- Joins one 600 kcmil copper cable, 23 mm over its bare end, to a source bar of a 400 A, 480 V switch.
- Datum: the bar's front face, at the middle of its 8.4 mm hole. The bar is copper, 28 mm wide, and ends 18.5 mm beyond the hole. A fixed M8 thread lies behind it.
- The cable arrives along the bar, over that hole.
- An M24 × 1.5 clamping screw, 18 mm long, is tightened from the front with 68 N m. The lug must not turn on the bar under it.
- Room: the moulded base lies 3 mm behind the datum face; an arc chute starts 20.5 mm from the hole; the next pole is 57.15 mm away.
- One fitter lifts the switch, which is close to its 15 kg limit.
- Six per switch, 18,000 a year.

At 18,000 a year an extrusion pays: it brings the cable's bore and the outside shape, and each lug is a 37 mm slice that only needs drilling, tapping and tin plating. I use aluminium 6061-T6. A lug holds about 35 cm³ of metal, so six in copper would add 6 × 35 × 6.3 g, or 1.3 kg.

The bore is 24.5 mm for the 23 mm cable, with 5.25 mm of wall at each side. The M24 thread enters it from the front.

An M8 socket screw with an 18 mm washer fixes the lug to the bar, under the cable. Its counterbore is 18.5 mm wide and leaves a 4.5 mm floor. Washer and head end at 4.5 + 2 + 8 = 14.5 mm, just below the bore at 14.75 mm, so the cable lies flat over them.

One screw alone would let the lug turn under 68 N m. Two lips therefore straddle the bar, with 0.1 mm of play at each edge. They are 2.5 mm deep and so clear the base by 0.5 mm.

The model, in FreeCAD:

```python
"""Lug."""

import FreeCAD as App
import Part
from FreeCAD import Vector

PLAY = 0.2
EDGE_R = 0.5
CLEAR = {3: 3.4, 4: 4.5, 5: 5.5, 6: 6.6, 8: 8.4}
BAR_W = 28
LUG, LUG_R = (35, 37, 45), 1.5
LUG_BORE, LUG_BORE_Z = 24.5, 27  # one 600 kcmil cable
LUG_SEAT = (18.5, 4.5)  # diameter and floor of the counterbore under the cable, which takes the lug's bolt
LUG_LIP, LUG_MOUTH = 2.5, 26  # two lips straddle the bar, and hold the lug against its screw's 68 N m
LUG_THREAD = 24


def both_sides(half):
    """An outline from its half on the positive side."""
    return [*half, *((-x, z) for x, z in reversed(half))]


def lug_section():
    width, length, height = LUG
    seat = (BAR_W + PLAY) / 2
    outline = both_sides([(seat, 0), (seat, -LUG_LIP), (width / 2, -LUG_LIP), (width / 2, height)])
    points = [Vector(x, -length / 2, z) for x, z in outline]
    return Part.Face(Part.makePolygon(points + points[:1]))


def long_edges(shape, z):
    """The edges along y at height z."""
    return [
        e for e in shape.Edges
        if abs(e.CenterOfMass.z - z) < 1e-4 and e.BoundBox.XLength < 0.01 and e.BoundBox.YLength > 1
    ]


_, length, height = LUG
lug = lug_section().extrude(Vector(0, length, 0))
lug = lug.makeFillet(EDGE_R, long_edges(lug, -LUG_LIP))
lug = lug.makeFillet(LUG_R, long_edges(lug, height))

bore = Part.makeCylinder(LUG_BORE / 2, length + 2, Vector(0, -length / 2 - 1, LUG_BORE_Z), Vector(0, 1, 0))
thread = Part.makeCylinder(LUG_THREAD / 2, height - LUG_BORE_Z, Vector(0, 0, LUG_BORE_Z))
sink = (LUG_MOUTH - LUG_THREAD) / 2
mouth = Part.makeCone(LUG_THREAD / 2, LUG_MOUTH / 2, sink, Vector(0, 0, height - sink))
seat = Part.makeCylinder(LUG_SEAT[0] / 2, LUG_BORE_Z - LUG_SEAT[1], Vector(0, 0, LUG_SEAT[1]))
bolt = Part.makeCylinder(CLEAR[8] / 2, LUG_BORE_Z + LUG_LIP, Vector(0, 0, -LUG_LIP))
for tool in (bore, thread, mouth, seat, bolt):
    lug = lug.cut(tool)

result = lug.removeSplitter()
Part.show(result)
```
